A chest freezer has a lamp in the underside of its lid. The user must be able to take its cover off by hand to change the bulb, and frozen packs may knock against it.

Datum: the lamp's centre on the recess floor it sits on; x along the lid, z away from the lid into the tub, in mm.

- Recess: 3.2 deep, 68 wide at its floor, where a radius of 7 blends into the shallow sides; longer than the lamp on both sides.
- Lamp well in that floor: 156 × 50.
- Bulb and holder: from x -16 to 58, up to z 11.
- Two 12 mm holes, at x ±93, in a wall 1.3 thick; the space behind each is 5.3 deep.
- Light: a 1.5 W LED, so hardly any heat.
- Temperature: down to -28 °C.
- No loose fasteners that could fall into food.
- Quantity: 100,000 a year.

It has to pass light and survive knocks in the cold, which suits polycarbonate. An injection-moulded shell with 1.6 mm walls covers the well: 196 × 65.4 mm and 21 mm high, with 8 mm free over the holder. Its sides lean by 12° and its edges are rounded to 9 mm, so packs slide off.

Fastening is part of the moulding. Two slits in each end free an arm 7 mm wide and 11 mm long, with a hook that enters the 12 mm hole. The hook catches by 0.6 mm. Bending the arm that far strains it by about 1.5 × 1.6 × 0.6 / 13² = 0.9%, which the material takes repeatedly. The barb slopes both ways, so a firm pull releases it without a tool.

For that pull, one long side has a notch 100 mm long and 6.2 mm high. The recess hides 3.2 mm of it, and the rest lets fingernails under.

The part in CadQuery (millimetres):

```python
"""Lamp cover."""

import cadquery as cq

LINER = 1.3
FLUTE_DEPTH = 3.2
LAMP_L = 196
LAMP_W = 66
LAMP_H = 21
HOOK_HOLE, HOOK_X, HOOK_L, BARB = 12, LAMP_L / 2 - 5, 11, 0.7


def turned(profile, arc=360):
    """(radius, z) points revolved about z."""
    return cq.Workplane("XZ").polyline(profile).close().revolve(arc, (0, 0, 0), (0, 1, 0))


def lamp_cover_body(inset=0):
    return (
        cq.Workplane("XY")
        .rect(LAMP_L - 2 * inset, LAMP_W - 2 * inset)
        .extrude(LAMP_H - inset, taper=12)
        .edges("not <Z")
        .fillet(9 - inset)
        .intersect(cq.Workplane("XY").box(2 * LAMP_L, LAMP_W - 0.6, 3 * LAMP_H))  # land for the gate
    )


r, crest = HOOK_HOLE / 2 - 0.1, -LINER - BARB  # the barb slopes both ways, so a pull lets it go
hook = (
    turned([(r - 1.8, 3), (r - 0.1, 3), (r, -LINER), (r + BARB, crest), (r - 0.4, crest - 2.6), (r - 1.4, crest - 2.6)], 60)
    .rotate((0, 0, 0), (0, 0, 1), -30)
    .translate((HOOK_X, 0, 0))
)

# slits that free a spring arm in each end
slits = (
    cq.Workplane("XY")
    .rarray(2 * HOOK_X, 8.6, 2, 2)
    .rect(14, 1.6)
    .extrude(HOOK_L, taper=1)
)

# finger notch
notch = cq.Workplane("XY").box(100, 12, 2 * (FLUTE_DEPTH + 3)).translate((20, LAMP_W / 2, 0))

cover = (
    lamp_cover_body()
    .cut(lamp_cover_body(1.6))
    .cut(slits)
    .union(hook)
    .union(hook.rotate((0, 0, 0), (0, 0, 1), 180))
    .cut(notch)
)

result = cover
```
